- Output gear and shaft of a car window lifter's drive: 9 N m at stall, either way, about 72 rpm when lifting.
- Datum: lower end of the case's post, z = 0.
- Sector gear: 120 teeth to the full circle, module 2, 20°, profile shift -0.5, 3 mm thick, from z = -0.8 to -3.8, axis 129 mm away.
- Bush: 12 mm bore, z = 0 to 15. Above it an O-ring 12 x 1.5 runs on the shaft.
- Drive plate: 2 mm thick, underside at z = 18.8. Its hole has six slots 3.1 mm wide, 9.1 mm across the roots and 12.06 mm over the slots, with all corners rounded to 0.5 mm. It must be held on.
- A cover closes the case at z = 24.3.
- 50,000 a year, 20,000 closings, greased; rain can reach the teeth.

The centre distance and the sector leave room for 9 teeth. Unshifted, so few would be undercut; a shift of +0.5 avoids that and matches the sector's -0.5. The tips are 23.4 mm across. Teeth 5.5 mm wide overlap the 3 mm sector on both sides, so height errors don't narrow the contact.

Teeth, shaft and splines step down in one direction, so they press and sinter as one piece, with no joint to carry 9 N m. Sealed pores keep water out. The teeth are induction-hardened, and the shaft is ground to 11.96 mm for the bush and O-ring.

Above the shaft, six 3 mm keys enter the drive plate. A turned groove, 8 mm across, takes a clip that holds the plate. It lies beyond the plate, where no torque passes.

The weak spot is the flank: 9 N m on a 9 mm radius gives 1,064 N along the line of action, about 2,000 MPa by estimate. A stall test must prove it.

CAD program (FreeCAD, mm):

```python
"""Pinion. Here z = 0 lies 2.5 mm above the lower end of the case's post."""

import math
import FreeCAD as App
import Part
from FreeCAD import Vector

END_PLAY = 0.1
MODULE = 2
PINION_TEETH, SHIFT, BACKLASH, PINION_D, PINION_W, SHAFT_D, SHAFT_L, SHAFT_PLAY = 9, 0.5, 0.1, 23.4, 5.5, 12, 21.4, 0.04
SPLINE_D, SPLINE_W, SPLINES = 9, 3, 6
SPLINE_FILLET = 0.5
CLIP_GROOVE = 8
CLIP_SLOT = 1.1
POST_H = 16.1
POST_BELOW = 2.5
DRIVE_T = 2
TEETH_Z, DRIVE_Z = -POST_BELOW - END_PLAY, POST_H + 2 * END_PLAY


def polar(radius, angle):
    return Vector(radius * math.cos(math.radians(angle)), radius * math.sin(math.radians(angle)), 0)


def line(start, end):
    return Part.LineSegment(start, end).toShape()


def arc(start, middle, end):
    return Part.Arc(start, middle, end).toShape()


def tooth_gap(module, teeth, shift, backlash):
    """One gap of a 20 degree involute gear, on +x, with a round root."""
    pressure, pitch = math.radians(20), module * teeth / 2
    base = pitch * math.cos(pressure)
    start, end = max(base, pitch - (0.95 - shift) * module), pitch + (1.1 + shift) * module
    half = (math.pi / 2 - 2 * shift * math.tan(pressure) + backlash / module) / teeth - math.tan(pressure) + pressure
    rolls = [(r, math.acos(base / r)) for r in (start + (end - start) * (k / 4) ** 1.5 for k in range(5))]
    flank = [polar(r, math.degrees(half + math.tan(roll) - roll)) for r, roll in rolls]
    other = [Vector(p.x, -p.y, 0) for p in flank]
    outside = Vector(end + module, 0, 0)
    return Part.Face(Part.Wire([
        arc(flank[0], flank[1], flank[2]),
        arc(flank[2], flank[3], flank[4]),
        line(flank[4], outside),
        line(outside, other[4]),
        arc(other[4], other[3], other[2]),
        arc(other[2], other[1], other[0]),
        arc(other[0], Vector(pitch - (1.25 - shift) * module, 0, 0), flank[0]),
    ]))


def spline_section(outer):
    tip_r, root_r, half = outer / 2, SPLINE_D / 2, SPLINE_W / 2
    step = 360 / SPLINES

    # where the corner fillets meet the circles and the flanks
    tip = math.degrees(math.asin((half - SPLINE_FILLET) / (tip_r - SPLINE_FILLET)))
    root = math.degrees(math.asin((half + SPLINE_FILLET) / (root_r + SPLINE_FILLET)))
    high_x = math.sqrt((tip_r - SPLINE_FILLET) ** 2 - (half - SPLINE_FILLET) ** 2)
    low_x = math.sqrt((root_r + SPLINE_FILLET) ** 2 - (half + SPLINE_FILLET) ** 2)

    # one side of a spline, from the root circle out to the tip
    side = [
        polar(root_r, root),
        Vector(low_x, half + SPLINE_FILLET, 0) + polar(SPLINE_FILLET, (root - 270) / 2),
        Vector(low_x, half, 0),
        Vector(high_x, half, 0),
        Vector(high_x, half - SPLINE_FILLET, 0) + polar(SPLINE_FILLET, (tip + 90) / 2),
        polar(tip_r, tip),
    ]
    other = [Vector(p.x, -p.y, 0) for p in side]
    spline = [
        arc(other[0], other[1], other[2]),
        line(other[2], other[3]),
        arc(other[3], other[4], other[5]),
        arc(other[5], Vector(tip_r, 0, 0), side[5]),
        arc(side[5], side[4], side[3]),
        line(side[3], side[2]),
        arc(side[2], side[1], side[0]),
        arc(side[0], polar(root_r, step / 2), polar(root_r, step - root)),
    ]

    section = []
    for k in range(SPLINES):
        section += [edge.rotated(Vector(0, 0, 0), Vector(0, 0, 1), k * step) for edge in spline]
    return Part.Face(Part.Wire(section))


def pinion_teeth():
    teeth = Part.makeCylinder(PINION_D / 2, PINION_W, Vector(0, 0, -PINION_W))
    gap = tooth_gap(MODULE, PINION_TEETH, SHIFT, BACKLASH).extrude(Vector(0, 0, -PINION_W))
    for k in range(PINION_TEETH):
        teeth = teeth.cut(gap.rotated(Vector(0, 0, 0), Vector(0, 0, 1), k * 360 / PINION_TEETH))
    return teeth


shaft = Part.makeCylinder((SHAFT_D - SHAFT_PLAY) / 2, DRIVE_Z - TEETH_Z, Vector(0, 0, TEETH_Z))

clip_z = Vector(0, 0, DRIVE_Z + DRIVE_T)
clip_groove = Part.makeCylinder(SHAFT_D, CLIP_SLOT, clip_z).cut(
    Part.makeCylinder(CLIP_GROOVE / 2, CLIP_SLOT, clip_z)
)
splined_end = (
    spline_section(SHAFT_D - SHAFT_PLAY)
    .extrude(Vector(0, 0, SHAFT_L - DRIVE_Z))
    .translated(Vector(0, 0, DRIVE_Z))
    .cut(clip_groove)
)

result = (
    pinion_teeth()
    .translated(Vector(0, 0, TEETH_Z))
    .fuse(shaft)
    .fuse(splined_end)
)
Part.show(result)
```
